Six hundred a year are needed of the plate that closes either end of a linear axis, holds up its cover and stops its carriage. Measured from the middle of the base's underside (x across, z up, mm), the base offers M6 threads at x ±73, z 15 and 4 mm dowels at x ±46, z 9; the cover, 192 wide with its top at z 80 and side lips down to z 67, rests 6 mm deep on the plate and takes M3 screws at x 0 and ±82, z 76.5. A 25 × 15 buffer on a 2 mm steel plate with an M5 nut sits at x 0, z 57.5, stands 10 proud, bulges to about 35 across and pushes with 8 kN; grease nipples lie behind x ±72, z 45, an M5 air fitting goes at x 0, z 9, a shipping lock's M4 screw at x 24, z 58, the encoder read head's shim, 11.5 wide, is drawn out by a hook at x 48, z 55, and carriage wings pass at x ±98.5.

The plate is milled from 6061 flat in two set-ups; its pockets lie on both faces and 600 a year don't repay a die-casting tool. It is 14 mm thick: a 6 mm ledge for the cover, and 8 mm in front of it to take the cover screws.

The ledge is at z 73 and drops at the sides for the cover's lips. The buffer's seat is 25.4 mm across and 5 mm deep. Its first 3 mm are opened to 36 mm, so only the steel plate is held and the polyurethane can bulge; a tight seat would stiffen it and raise the blow.

One dowel hole is round and the other a slot, so the pair locates without fighting over pitch. The lower edge stays 0.3 mm clear of whatever the base stands on. Holes of 14 mm let a slim grease nozzle through. The 25 mm opening at x 47, z 54 lets the read head's shim out with the plate in place.

The model, in build123d:

```python
"""End plate. Drawn lying: its inner face is z = 0, and y is its height."""

import math
from build123d import *

BODY_W = 194
SIDE = BODY_W / 2
CLEAR = {2: 2.4, 3: 3.4, 4: 4.5, 5: 5.5, 6: 6.6, 8: 9}  # clearance holes by thread
CBORE = {3: 6.5, 4: 8, 5: 10, 6: 11, 8: 15}
LEAD_IN = 0.3
DOWEL_FIT = 0.02  # dowel holes are reamed so much under size in the base, and over size in what comes off it
MOUNT_X = 46
DOWEL_SLOT = 2
DOWEL_PLAY = 0.1
END_T = 14
RAIL_SEAT = 25
COVER_TOP, COVER_LIP, SLOPE_W, SLOPE_H, END_LIP = 80, 67, 10, 8, 8
END_LIFT = 0.3
PORT_X = 82
PORT_H = COVER_TOP - 3.5
NOTCH_DEEP = 3.5
END_SCREW_X = 73
END_SCREW_H = 15
END_CBORE_DEEP = 6.5
END_CHAMFER = 0.8
LEDGE_X, LEDGE_H, LEDGE_R = 85, 73, 3.5  # the rebate's floor rises between the cover's lips
END_DOWEL, END_DOWEL_L, END_DOWEL_H = 4, 12, 9
GREASE_D = 14
OPENING_D, OPENING_X, OPENING_H = 25, 47, 54
LOCK_X, LOCK_H = 24, 58  # hole for the shipping lock's M4 screw
AIR_H = 9
BUFFER_H, BUFFER_CBORE_DEEP = 57.5, 5.5
BUFFER_D = 25
BUFFER_SEAT = 5
BUFFER_PLAY = 0.4
BULGE_W, BULGE_DEEP = 36, 3  # room for the polyurethane to bulge, open to the rebate; the seat holds only the steel plate
BULGE_RISE = LEDGE_H - BUFFER_H
RAIL_X = 72
BLOCK_H = 28
NIPPLE_DROP = 8
GREASE_H = RAIL_SEAT + BLOCK_H - NIPPLE_DROP


def row(count, pitch):
    """Evenly spaced places about zero."""
    return [(i - (count - 1) / 2) * pitch for i in range(count)]


def both(value):
    return (-value, value)


END_SCREWS = [(x, END_SCREW_H) for x in both(END_SCREW_X)]
END_DOWELS = [(x, END_DOWEL_H) for x in both(MOUNT_X)]
PORTS = [(x, PORT_H) for x in row(3, PORT_X)]
END_DOWEL_DEEP = END_DOWEL_L / 2


def mirrored(half):
    return half + [(-x, y, r) for x, y, r in reversed(half)]


def box_corners(x0, y0, x1, y1, r=0):
    return [(x0, y0, r), (x1, y0, r), (x1, y1, r), (x0, y1, r)]


END_OUTLINE = mirrored([(SIDE, END_LIFT, 0), (SIDE, COVER_TOP - SLOPE_H, 0), (SIDE - SLOPE_W, COVER_TOP, 0)])
LIP_ROOMS = [(x - SLOPE_W, COVER_LIP, x + SLOPE_W, COVER_TOP) for x in both(LEDGE_X + SLOPE_W)]


def outline(corners):
    """A sketch through the corners, each rounded by its radius."""
    with BuildSketch() as sketch:
        with BuildLine():
            Polyline(*[c[:2] for c in corners], close=True)
        make_face()
        for radius in sorted({c[2] for c in corners} - {0}):
            spots = [c[:2] for c in corners if c[2] == radius]
            fillet([v for v in sketch.vertices() if any(math.dist((v.X, v.Y), s) < 1e-6 for s in spots)], radius)
    face = sketch.face()
    return face if face.normal_at().Z > 0 else -face


def blind_hole(d, depth, core=None, core_depth=None, lead_in=0):
    """A drilled hole under z = 0, opened to d down to depth, with the drill's point."""
    r, c, deep = d / 2, (core or d) / 2, core_depth or depth
    mouth = [(r + lead_in, 0), (r, -lead_in)] if lead_in else [(r, 0)]
    step = [(r, -depth), (c, -depth)] if core else []
    with BuildPart() as hole:
        with BuildSketch(Plane.XZ):
            Polygon((0, 0), *mouth, *step, (c, -deep), (0, -deep - c / math.tan(math.radians(70))), align=None)
        revolve(axis=Axis.Z)
    return hole.part


def reamed(d, depth):
    return blind_hole(d, depth, round(d - 0.2, 1), depth + 1, LEAD_IN)


def facing(origin, normal):
    """The place of a hole or screw whose axis leaves a face along normal."""
    return Location(Plane(origin, z_dir=normal))


DOWN = (0, 0, -1)
ON_FLOOR = (Align.CENTER, Align.CENTER, Align.MIN)

with BuildPart() as plate:
    extrude(outline(END_OUTLINE), END_T)
    chamfer(plate.edges().group_by(Axis.Z)[-1], END_CHAMFER)
    with BuildSketch():
        add(outline(box_corners(-SIDE, LEDGE_H, SIDE, COVER_TOP)))
        for room in LIP_ROOMS:
            add(outline(box_corners(*room, LEDGE_R)))
    extrude(amount=END_T - END_LIP, mode=Mode.SUBTRACT)
    chamfer(plate.edges().filter_by(Axis.X).group_by(Axis.Y)[-1].sort_by(Axis.Z)[0], LEAD_IN)
    with BuildSketch(Plane.XY.offset(END_T)), Locations([(x, y + END_LIP / 2) for x, y in PORTS]):
        SlotCenterToCenter(END_LIP, CBORE[3], rotation=90)
    extrude(amount=-NOTCH_DEEP, mode=Mode.SUBTRACT)
    with Locations(PORTS):
        Hole(CLEAR[3] / 2)
    with Locations([(x, y, END_T) for x, y in END_SCREWS]):
        CounterBoreHole(CLEAR[6] / 2, CBORE[6] / 2, END_CBORE_DEEP)
    with Locations((0, BUFFER_H, END_T)):
        CounterBoreHole(CLEAR[5] / 2, CBORE[5] / 2, BUFFER_CBORE_DEEP)
    with Locations([(x, GREASE_H) for x in both(RAIL_X)]):
        Hole(GREASE_D / 2)
    with Locations((OPENING_X, OPENING_H)):
        Hole(OPENING_D / 2)
    with Locations((LOCK_X, LOCK_H)):
        Hole(CLEAR[4] / 2)
    with Locations((0, AIR_H)):
        Hole(5 / 2)
    with BuildSketch(), Locations((0, BUFFER_H + BULGE_RISE / 2)):
        SlotCenterToCenter(BULGE_RISE, BULGE_W, rotation=90)
    extrude(amount=BULGE_DEEP, mode=Mode.SUBTRACT)
    with Locations((0, BUFFER_H)):
        Cylinder((BUFFER_D + BUFFER_PLAY) / 2, BUFFER_SEAT, align=ON_FLOOR, mode=Mode.SUBTRACT)
    chamfer(plate.edges(Select.LAST).filter_by(GeomType.CIRCLE).sort_by(Axis.Z)[0], LEAD_IN)
    with Locations(facing((*END_DOWELS[0], 0), DOWN)):
        add(reamed(END_DOWEL + DOWEL_FIT, END_DOWEL_DEEP + 1), mode=Mode.SUBTRACT)
    with BuildSketch(), Locations(END_DOWELS[1]):
        SlotCenterToCenter(DOWEL_SLOT, END_DOWEL + DOWEL_PLAY)
    extrude(amount=END_DOWEL_DEEP + 1, mode=Mode.SUBTRACT)

result = plate.part
```
